Two of these press a touchscreen up against a foam seal inside a delivery robot's sloping cap, 4,000 a year. The screen module is 176 mm wide and 112 mm from front to rear, slopes 12.5 degrees down to the rear, and has a plug on its back 18 mm to one side of its middle. In line with each clamp, 40 mm either side of the middle, the cap has two upright plastic bosses for 2.9 mm screws, with level tips: measured from the middle of the module's back, one is 64.7 mm forward and 12.1 mm up, the other as far rearward and down. A hard push on the glass puts 25 N on each clamp.

The screen slopes but the bosses stand upright, so a straight strip would meet their tips at an angle and the screw heads would bear on one edge. I bend both ends of a steel strip by 12.5 degrees: the middle lies flat along the module's back, and the ears lie level on the bosses.

The bends are at the module's edges, 112 mm apart along the slope. Each ear runs on 15 mm, with a 3.4 mm hole 10 mm out for the 2.9 mm screw.

The strip is 12 mm wide and 2 mm thick. Even if all 25 N acted at mid-span, the stress would be 25 × 129 / 4 / (12 × 2² / 6) = 101 MPa, which DC01 bears without yielding. At that width it also stays clear of the plug. Laser cutting and two small bends make it, and zinc plating protects it.

The part in CadQuery (millimetres):

```python
"""Screen clamp."""

import math
import cadquery as cq

SIDES = (1, -1)
TOP_TILT = 12.5
SHEET_T = 2
CLEAR = {3: 3.4, 4: 4.5, 5: 5.5, 6: 6.6}
CLAMP_SPAN = 112
CLAMP_EAR = 10
WIDTH = 12

tilt = math.radians(TOP_TILT)
knee_y = CLAMP_SPAN / 2 * math.cos(tilt)
knee_z = CLAMP_SPAN / 2 * math.sin(tilt)
drop = SHEET_T / 2 * math.tan(tilt / 2)
end_y = knee_y + CLAMP_EAR + 5

# Sharp corners of the strip's upper and lower faces, as (y, z)
top_left, top_right = (-knee_y, knee_z), (knee_y, -knee_z)
low_left, low_right = [(y - 2 * drop, z - SHEET_T) for y, z in (top_left, top_right)]

part = (
    cq.Workplane("YZ")
    .polyline([
        (-end_y - drop, knee_z),
        top_left,
        top_right,
        (end_y - drop, -knee_z),
        (end_y - drop, -knee_z - SHEET_T),
        low_right,
        low_left,
        (-end_y - drop, knee_z - SHEET_T),
    ])
    .close()
    .extrude(WIDTH / 2, both=True)
)

# Bends: the middle of the sheet turns at 1.5 times its thickness
for (y, z), radius in (
    (top_left, 2 * SHEET_T),
    (low_left, SHEET_T),
    (top_right, SHEET_T),
    (low_right, 2 * SHEET_T),
):
    part = part.edges("|X").edges(cq.selectors.NearestToPointSelector((0, y, z))).fillet(radius)

screw_holes = (
    cq.Workplane("XY", origin=(0, 0, -20))
    .pushPoints([(0, s * (knee_y + CLAMP_EAR)) for s in SIDES])
    .circle(CLEAR[3] / 2)
    .extrude(40)
)

result = part.cut(screw_holes)
```
